End plate of a facade robot's washing head, on the brush's driven side. Positions in mm: (from the glass, up from the brush's axis).

- Hollow 25 mm beams end on it at (82.5, 108.7) and (134.9, −97.5); 2 mm walls, M6 thread in the core.
- Brush bearing housing: 33 mm nose at (55, 0), three M4 on a 44 circle, the first pointing away from the glass.
- Gearmotor: 52 mm flange, 26 mm spigot at (150, −31), four M4 on 42, the first at 27°. Its belt to the brush needs 3 mm of adjustment and pulls with 380 N at peak.
- Wheel axle, M5: (25, −90); 140 N.
- Water fitting, M8: (40, 74).
- Belt cover, M4 screws: (114, 21), (91, −52).
- It closes a drip pan that reaches down to −174. An 18 × 5 strip ends in it at (24.2, −116.6), sloping 40° up toward the glass.
- No metal within 10 mm of the glass.
- 30 a year.

Everything meets in one plane, so one plate can set brush, motor, wheel and pan to each other. It is laser-cut from 4 mm 6061, with tapped and reamed holes, broken edges and an anodised surface.

Each beam holds it by one M6 screw. Two dowels in opposite corners of the upper beam's hollow fix its position, so the brush's bearing does not depend on screw clearance.

The motor's spigot and its four screws sit in slots that give 3 of travel and point at the brush's axis. Sliding the motor tightens the belt without turning it. The rear edge bulges out to 180 from the glass, to back the motor's flange, which reaches 176.

The front edge stands 12 from the glass, and the foot reaches 178 below the brush's axis, past the pan. The strip's end lies in a slot of 19 × 6, which leaves about 3 of metal to the front edge. The belt cover's two M4 threads are cut in the plate itself.

CAD program (build123d, mm):

```python
"""Far end plate. The motor slides in slots to tighten the belt.
x is counted from the glass, y upward from a level 250 above the brush's axis."""

import math
from build123d import *

X, Y, Z = Vector(1, 0, 0), Vector(0, 1, 0), Vector(0, 0, 1)
SIDES = (-1, 1)
STANDING = (Align.CENTER, Align.CENTER, Align.MIN)
CLEAR = {3: 3.4, 4: 4.5, 5: 5.5, 6: 6.6, 8: 9.0}
DOWEL_HOLE = 4.98
BAR = 25
PLATE_T = 4
BEAM_PIN = 7.9
BRUSH_AT = (55, -250)
BRUSH_MOTOR_AT = (150, -281)
BRUSH_MOTOR_PCD = 42
BELT_TAKE_UP, BRUSH_MOTOR_TURN = 3, 27
HOUSING_PCD = 44
HOUSING_SPIGOT = 33
METAL_X = 12  # no metal of the head comes nearer to the glass
HOOD_T = 1.2
HOOD_BACK = 120
HOOD_LINE = [(METAL_X + 2, -155), (100, -155), (HOOD_BACK, -175), (HOOD_BACK, -360)]
PAN_LINE = [(HOOD_BACK + 2 * HOOD_T, -335), (HOOD_BACK + 2 * HOOD_T, -424), (44, -424), (36, -385), (13, -366)]
HOOD_BEAM = (82.5, HOOD_LINE[0][1] + HOOD_T + BAR / 2)
PAN_BEAM = (PAN_LINE[0][0] + BAR / 2, -347.5)
LIP_T = 3
LIP_STRIP = (18, 5)
LIP_GRIP = LIP_STRIP[0] / 2
SPRAY_AT = (40, -176)
WHEEL_D = 50
WHEEL_Z = (-340, 345)
GUARD_SCREWS = [(114, -229), (91, -302)]


def facing(point, way, across=None):
    """The place at a point whose z axis is way."""
    return Location(Plane(point, across or (Y if abs(Vector(way).X) > 0.99 else X - Vector(way) * Vector(way).X), way))


def on_circle(centre, d, count, start=45):
    return [(centre[0] + d / 2 * math.cos(a := math.radians(start + 360 * k / count)), centre[1] + d / 2 * math.sin(a)) for k in range(count)]


def outline(points, radius=0, plane=Plane.XY):
    """A polygon with its corners rounded."""
    with BuildSketch(plane) as sketch:
        Polygon(*(points if sum(a[0] * b[1] - a[1] * b[0] for a, b in zip(points, points[1:] + points[:1])) > 0 else points[::-1]), align=None)
        if radius:
            fillet(sketch.vertices(), radius)
    return sketch.sketch


def drill(points, d, depth=60, way=Z):
    """Plain holes in the piece being built."""
    with Locations(*[facing(p, way) for p in points]):
        Cylinder(d / 2, depth, align=STANDING, mode=Mode.SUBTRACT)


def at_y(y, points):
    return [(x, y, z) for x, z in points]


HOUSING_SCREWS = on_circle(BRUSH_AT, HOUSING_PCD, 3, 0)
BRUSH_MOTOR_SCREWS = on_circle(BRUSH_MOTOR_AT, BRUSH_MOTOR_PCD, 4, BRUSH_MOTOR_TURN)
PAN_KNEE, PAN_EDGE = (Vector(p) for p in at_y(0, PAN_LINE[-2:]))
LIP_UP = (PAN_EDGE - PAN_KNEE).normalized()
LIP_IN = Y.cross(LIP_UP)
LIP_AT = PAN_EDGE - LIP_UP * LIP_GRIP


def beam_pins(beam):
    """Two dowels in opposite corners of a beam's hollow keep a plate from turning on its screw."""
    return [(beam[0] + s * BEAM_PIN, beam[1] + s * BEAM_PIN) for s in SIDES]


def end_plate(back, screws):
    """x outward, y up; back is the run of its rear edge. A slot carries the end of the lip strip."""
    slot = LIP_AT + LIP_IN * (HOOD_T + LIP_T + LIP_STRIP[1] / 2)
    with BuildPart() as plate:
        extrude(outline([(METAL_X, -372), (38, -428), (116, -428), *back, (108, -104), (METAL_X, -104)], 14), PLATE_T)
        drill([BRUSH_AT], HOUSING_SPIGOT + 0.1)
        drill(HOUSING_SCREWS, screws)
        drill([HOOD_BEAM, PAN_BEAM], CLEAR[6])
        drill(beam_pins(HOOD_BEAM), DOWEL_HOLE)
        drill([(WHEEL_D / 2, WHEEL_Z[0])], CLEAR[5])
        drill([SPRAY_AT], 8.5)
        with BuildSketch(), Locations((slot.X, slot.Z)):
            RectangleRounded(LIP_STRIP[0] + 1, LIP_STRIP[1] + 1, 0.5, rotation=LIP_UP.get_angle(X))
        extrude(amount=PLATE_T, mode=Mode.SUBTRACT)
    return plate.part


along = math.degrees(math.atan2(BRUSH_MOTOR_AT[1] - BRUSH_AT[1], BRUSH_MOTOR_AT[0] - BRUSH_AT[0]))
with BuildPart() as plate:
    add(end_plate([(152, -365), (180, -305), (180, -257)], CLEAR[4]))
    with BuildSketch():
        for points, d in (([BRUSH_MOTOR_AT], 26.4), (BRUSH_MOTOR_SCREWS, CLEAR[4])):
            with Locations(*points):
                SlotCenterToCenter(BELT_TAKE_UP, d, rotation=along)
    extrude(amount=PLATE_T, mode=Mode.SUBTRACT)
    drill(GUARD_SCREWS, 4)

result = plate.part
```
